- Covers a shaft coupling that turns at 400 rpm behind a window in a kettle's side, against hands reaching in from the side.
- Datum: casing's outer face, lid's top face, and the rear one of two M4 threads in the lid. The threads are 90 mm apart along the machine, 28 mm inside the casing's face.
- The lid's edge stands 8 mm out from the casing.
- Window: from 127 to 283 mm below the datum, from 198 mm behind it to 106 mm ahead.
- The motor sits in the window's rear part. Its plate, 136 mm high, ends 17 mm behind the datum. It stands 6 mm inside the casing's face and 10 mm short of the window's upper and lower edges.
- Coupling: 48 mm across, axis 205 mm down and 42 mm inside, from 10 mm behind to 56 mm ahead.
- A shelf begins 110 mm ahead.
- Hydraulic fittings run along the machine outside the window. The plate that ties them, 3 to 6 mm behind the datum and from 48 to 247 mm down, comes within 40 mm of the casing.
- Must come off for service. Warm, outdoors. Two a year.

The guard is one sheet of 2 mm S235, laser-cut and folded five times. It is stiff enough through its folds and needs no welding.

The top lip lies on the lid and takes the two M4 screws, so the guard comes off without touching the casing. From there the sheet slants down round the lid's edge, drops as a flat front 26 mm clear of the casing, and turns back in a lower lip that rests against it. That lip sits 285 mm down, just under the window's lower edge, so nobody reaches in from below.

The hydraulic fittings set the 26 mm. At 38 mm, the front's outer face would stand 40 mm out and touch the plate that ties them. At 26 mm it stands 28 mm out and leaves 12 mm to the plate. The guard has to be drawn out 8 mm to pass the lid's edge and lift off, so 4 mm are to spare.

Along the machine it is 135 mm long. It starts 17 mm behind the coupling and runs 2 mm past the window's end, short of the shelf.

A flap closes each end, folded in from the front as far as the casing. Open ends would let fingers into the 26 mm gap, and the coupling turns 17 mm inside the rear end and 52 mm inside the front one. The flaps stop 1 mm under the lid, so that they draw out with the lower lip. The slits at their folds are under 4 mm wide. The opening left beside the lid's edge is under 6 mm wide and over 170 mm from the coupling.

At the rear flap, the motor's plate stands 6 mm further in than the casing's face. ISO 13857 asks for 10 mm behind a slit of 6 mm, and for 20 mm if it comes out wider, up to 8 mm. The flap therefore stands level with the back of that plate. From there a finger has to pass the plate's 8 mm thickness and then 14 mm more to the coupling, 22 mm in all.

Behind the guard, a finger can also pass the motor's plate through the 10 mm gaps above and below it. The coupling is 45 mm from there, and ISO 13857 asks for 80 mm. The guard cannot close these gaps, so the designer of that plate is asked to make it 142 mm high instead of 136; the gaps are then 7 mm, for which 20 mm is enough. Until the plate has that height, the guard alone does not keep fingers out. The guard still needs a test with a probe before the machine is released.

CAD program (OpenSCAD, mm):

```openscad
// Coupling guard. z = 0 is the lid's top, y = -420 the casing's outer face, x = 475 the rear thread.
//
// x points ahead and -y out from the casing; the lower lip and the end flaps rest on the casing.

$fn = 96;
eps = 0.01;

BEND_R = 2.5;  // inside radius of the 2 mm sheet
CLEAR = 4.5;  // clearance hole for M4
PLATE_T = 12;
CASING_W = 840;
CASING_T = 2;
LID_Z = 1135;
LID_NEAR = -428;
TABLE_X = [585, 1160];
PUMP_Z = 930;
MOTOR_PLATE_X = 450;
RECESS_H = 160;
GUARD_SCREWS = [[475, -392], [565, -392]];

wall = -CASING_W / 2;
out = -CASING_W / 2 - 26;
low = PUMP_Z - RECESS_H / 2 - LID_Z;
rear = MOTOR_PLATE_X - CASING_T;  // the rear flap stands level with the back of the motor's plate
front = TABLE_X[0] - 2;
bend = BEND_R + CASING_T;  // the lips end where the flaps' bends begin

// The section of a folded sheet; the line follows its inside clockwise, the metal lies to the left.
module folded(t, line) {
    last = len(line) - 1;
    ways = [for (k = [1:last]) (line[k] - line[k - 1]) / norm(line[k] - line[k - 1])];
    left = [for (w = ways) [-w[1], w[0]]];

    // the sheet's face at distance d from the line
    function face(d) = [
        line[0] + left[0] * d,
        for (k = [1:last - 1])
            let (
                cosine = left[k - 1] * left[k],
                centre = line[k] - (left[k - 1] + left[k]) * BEND_R / (1 + cosine),
                start = atan2(left[k - 1][1], left[k - 1][0]),
                turn = acos(cosine),
                steps = ceil($fn * turn / 360)
            )
            for (i = [0:steps])
                let (a = start - turn * i / steps)
                centre + (BEND_R + d) * [cos(a), sin(a)],
        line[last] + left[last - 1] * d
    ];

    skin = face(0);
    back = face(t);
    polygon(concat(skin, [for (i = [len(back) - 1:-1:0]) back[i]]));
}

// Extrudes a (y, z) profile ahead from x.
module along_x(x, length) {
    translate([x, 0, 0])
        rotate([90, 0, 90])
            linear_extrude(length)
                children();
}

module holes(d, points, depth = PLATE_T) {
    for (p = points)
        translate([p[0], p[1], -eps])
            cylinder(d = d, h = depth + eps);
}

module guard() {
    difference() {
        union() {
            along_x(rear + bend, front - rear - 2 * bend)
                folded(CASING_T, [[wall, low], [out, low], [out, -30], [LID_NEAR - 3, 0], [-372, 0]]);

            // end flaps
            translate([0, 0, low + 3])
                linear_extrude(-34 - low)
                    folded(CASING_T, [
                        [front - CASING_T, wall],
                        [front - CASING_T, out],
                        [rear + CASING_T, out],
                        [rear + CASING_T, wall]
                    ]);

            // they go on beside the slant, to 1 mm under the lid
            for (x = [rear, front - CASING_T])
                along_x(x, CASING_T)
                    polygon([[out + BEND_R, -31], [wall, -31], [wall, -5], [LID_NEAR - 5, -5]]);
        }
        holes(CLEAR, GUARD_SCREWS);
    }
}

guard();
```
